The main plate of a small quadcopter ties four arms to the body and carries the electronics. Datum: the centre of its eight post holes, nose toward -y, sizes in mm.
- Arms lie under it. M2 screws come up through them at (±16, ±47.5) and (±21.3, ±12.75) into posts on top. They stand 6.5 above the arms, and the posts need 4 of thread.
- Controller: M2 on a 25.5 square centred at (0, -25.5). Video unit: M1.6 on the same square at (0, 25.5).
- Other boards: M2 on 20 squares at both places and at the datum.
- Two camera side plates, 2 thick, stand in it at x = ±12.5 on tabs from y = -57.5 to -51.5.
- Crash: 200 N upward at a motor at (±65.5, ±47.5), shared with plates under the arms.
- Outdoors, dry. As light as possible. 3,000 a year.

The screws stand 6.5 mm above the arms and the posts need 4 mm of thread, so the plate may be 2.5 mm at most. I take 2 mm, which leaves 4.5 mm of thread. It is routed from 7075-T6 sheet for strength at low weight, then anodised.

The outline follows the load. Each post hole sits in a lobe of 3.3 mm radius, which leaves 2.2 mm of metal round a 2.2 mm hole, and the edges are scooped in between the lobes. Windows take out metal between the hole patterns, with 0.8 mm corner radii that a small cutter can reach. A round notch opens the nose between the side plates.

The tab slots are 2.2 x 6.2 mm, 0.1 mm clear all round, with their ends relieved so that square tabs seat fully. A 200 N knock puts 200 N × 0.049 m = 9.8 N·m about the line through an arm's two screws. The plates below share it in a way that I leave to a test.

CAD program (FreeCAD, mm):

```python
"""Deck."""

import math
import FreeCAD as App
import Part
from FreeCAD import Vector

END_X, END_Y = 16, 47.5  # end posts
MID_X, MID_Y = 21.3, 12.75  # middle posts
DECK_T = 2
CHEEK_T = 2
M2_CLEAR = 2.2
LOBE_R = 3.3
CORNER_R = 0.8
WAIST_R = 33
DECK_WAIST_R = 32
TAIL_R = 60
BAY_Y, STACK, SMALL_STACK = 25.5, 25.5, 20  # 25.5 and 20 mm squares for electronics
DECK_NOSE = -61.3
DECK_TAB = (-57.5, -51.5)
TAB_PLAY = 0.1
CAGE_W = 23
CHEEK_X = (CAGE_W + CHEEK_T) / 2
CORNERS = ((1, -1), (-1, -1), (-1, 1), (1, 1))  # front left, front right, rear right, rear left
END_POSTS = [(sx * END_X, sy * END_Y) for sx, sy in CORNERS]
MID_POSTS = [(sx * MID_X, sy * MID_Y) for sx, sy in CORNERS]


def square(size, y=0):
    return [(sx * size / 2, y + sy * size / 2) for sx, sy in CORNERS]


def between(a, b, r):
    """The circle of radius r that touches the circles a and b of an outline; a negative r is a scallop."""
    p, q, span = abs(r - a[2]), abs(r - b[2]), math.dist(a[:2], b[:2])
    turn = math.atan2(b[1] - a[1], b[0] - a[0]) + math.copysign(math.acos((p * p + span * span - q * q) / (2 * p * span)), r)
    return a[0] + p * math.cos(turn), a[1] + p * math.sin(turn), r


def belt(circles):
    """The face inside a belt laid anticlockwise round circles (x, y, r); a negative r is a hollow corner, a lone number an arc between its neighbours."""
    circles = [c if isinstance(c, tuple) else between(circles[k - 1], circles[(k + 1) % len(circles)], c) for k, c in enumerate(circles)]
    on = lambda c, way: Vector(c[0] + c[2] * math.sin(way), c[1] - c[2] * math.cos(way), 0)
    pairs = list(zip(circles, circles[1:] + circles[:1]))
    ways = [math.atan2(b[1] - a[1], b[0] - a[0]) - math.asin(max(-1, min(1, round((b[2] - a[2]) / math.dist(a[:2], b[:2]), 12)))) for a, b in pairs]
    edges = []
    for (a, b), come, go in zip(pairs, ways[-1:] + ways, ways):
        sweep = (go - come) % math.tau if a[2] > 0 else -((come - go) % math.tau)
        edges.append(Part.Arc(on(a, come), on(a, come + sweep / 2), on(a, go)).toShape())
        if (on(a, go) - on(b, go)).Length > 1e-4:
            edges.append(Part.LineSegment(on(a, go), on(b, go)).toShape())
    return Part.Face(Part.Wire(edges))


def flipped(circles, sx=-1, sy=1):
    """The mirror image of a run of circles, still anticlockwise."""
    image = [(sx * c[0], sy * c[1], c[2]) if isinstance(c, tuple) else c for c in circles]
    return image[::sx * sy]


def window(points, sx=1, sy=1):
    """A routed window round the centres of its corners."""
    return belt(flipped([(x, y, CORNER_R) for x, y in points], sx, sy))


def lobe(x, y):
    return x, y, LOBE_R


def tab_slots(tab):
    """Two slots for the cheeks' tabs, with their corners relieved for the cutter."""
    half, r = CHEEK_T / 2 + TAB_PLAY, CORNER_R
    low, high = tab[0] - TAB_PLAY, tab[1] + TAB_PLAY
    slots = []
    for x in (CHEEK_X, -CHEEK_X):
        left, right = x - half, x + half
        a, b = Vector(right, low, 0), Vector(right, low + 2 * r, 0)
        c, d = Vector(right, high - 2 * r, 0), Vector(right, high, 0)
        e, f = Vector(left, high, 0), Vector(left, high - 2 * r, 0)
        g, h = Vector(left, low + 2 * r, 0), Vector(left, low, 0)
        outline = [
            Part.Arc(a, Vector(right + r, low + r, 0), b),
            Part.LineSegment(b, c),
            Part.Arc(c, Vector(right + r, high - r, 0), d),
            Part.LineSegment(d, e),
            Part.Arc(e, Vector(left - r, high - r, 0), f),
            Part.LineSegment(f, g),
            Part.Arc(g, Vector(left - r, low + r, 0), h),
            Part.LineSegment(h, a),
        ]
        slots.append(Part.Face(Part.Wire([curve.toShape() for curve in outline])))
    return slots


FLANK = [lobe(END_X, -END_Y), -WAIST_R, lobe(MID_X, -MID_Y)]
DECK_HOLES = END_POSTS + MID_POSTS + square(STACK, BAY_Y) + square(STACK, -BAY_Y) + square(SMALL_STACK, BAY_Y) + square(SMALL_STACK, -BAY_Y) + square(SMALL_STACK)

side = [(10.5, DECK_NOSE + 1.5, 1.5), (14, DECK_NOSE + 2.5, 2.5), *FLANK, -DECK_WAIST_R, *flipped(FLANK, 1, -1)]
up = Vector(0, 0, DECK_T)
deck = belt([*side, -TAIL_R, *flipped(side), -9.3]).extrude(up)

windows = [window([(5.9, BAY_Y), (12.6, 18.8), (13.9, 20.1), (11.6, 31.2)], sx, sy) for sx, sy in CORNERS]
windows += [window([(0, 6), (6.8, 12.8), (0, 19.6), (-6.8, 12.8)], 1, sy) for sy in (1, -1)]
windows += [window([(6.5, 0), (13, -5), (13, 5)], sx) for sx in (1, -1)]
windows += [window([(2.6, -34), (2.6, -42.2), (8.2, -42.2), (8.2, -39.6)], sx) for sx in (1, -1)]
windows += [window([(0, 31.5), (8.4, 39.9), (7.9, 40.8), (-7.9, 40.8), (-8.4, 39.9)])]
deck = deck.cut([face.extrude(up) for face in windows])
deck = deck.cut([face.extrude(up) for face in tab_slots(DECK_TAB)])
deck = deck.cut([Part.makeCylinder(M2_CLEAR / 2, DECK_T, Vector(x, y, 0)) for x, y in DECK_HOLES])

result = deck
Part.show(result)
```
